- Plain bearing for the cutting rollers of a hand-cranked pasta machine.
- Datum: the inner face of a 1.5 mm steel plate with an 11 mm punched hole.
- Journal: 7.8 mm, stainless steel, about 60 turns a minute, up to 200 N radially.
- At the gear end the bush also places the roller endways: a 12 mm collar turns 0.875 mm inside the datum and a gear 3.075 mm outside it. Total float wanted: 0.15 mm.
- The next bearing's centre is 17 mm away, with an 18.5 mm flange.
- Flour and dough crumbs, some grease; nothing porous.
- Pushed in by hand press from the inner side.
- 600,000 a year (six a machine).

At 200 N over 7.8 × 3.8 mm the pressure is 6.7 MPa, and the speed is only 0.025 m/s. Acetal carries that with a little grease, takes up no dough and can be injection moulded complete, with no machining.

The bore is moulded at 8 mm, 0.2 mm over the journal. Pressing in closes it by about 0.1 mm, and the rest is play for punched holes that are never quite in line. The barrel is 11.09 mm, so it presses into the 11 mm hole, with a 0.3 mm chamfer to start it.

Length is the exact part of the job. The flange is 0.8 mm thick and the barrel 3 mm long, so the bush fills 3.8 of the 3.95 mm between collar and gear and leaves the 0.15 mm of float. The flange, 13.5 mm across, is trapped between plate and collar and stays 1 mm clear of the neighbouring flange.

The part in CadQuery (millimetres):

```python
"""Journal bush. The flange lies captive between plate and roller"""

import cadquery as cq

PIN_BORE = 8
BUSH_COLLAR = 0.8
BUSH_L = 3
PIN_SEAT = 11
PIN_FLANGE = 13.5
BUSH_TIGHT = 0.09

bush = (
    cq.Workplane("XY")
    .circle(PIN_FLANGE / 2)
    .extrude(-BUSH_COLLAR)
    .faces(">Z")
    .workplane()
    .circle((PIN_SEAT + BUSH_TIGHT) / 2)
    .extrude(BUSH_L)
    .faces(">Z")
    .edges()
    .chamfer(0.3)
    .faces(">Z")
    .workplane()
    .hole(PIN_BORE)
)

result = bush
```
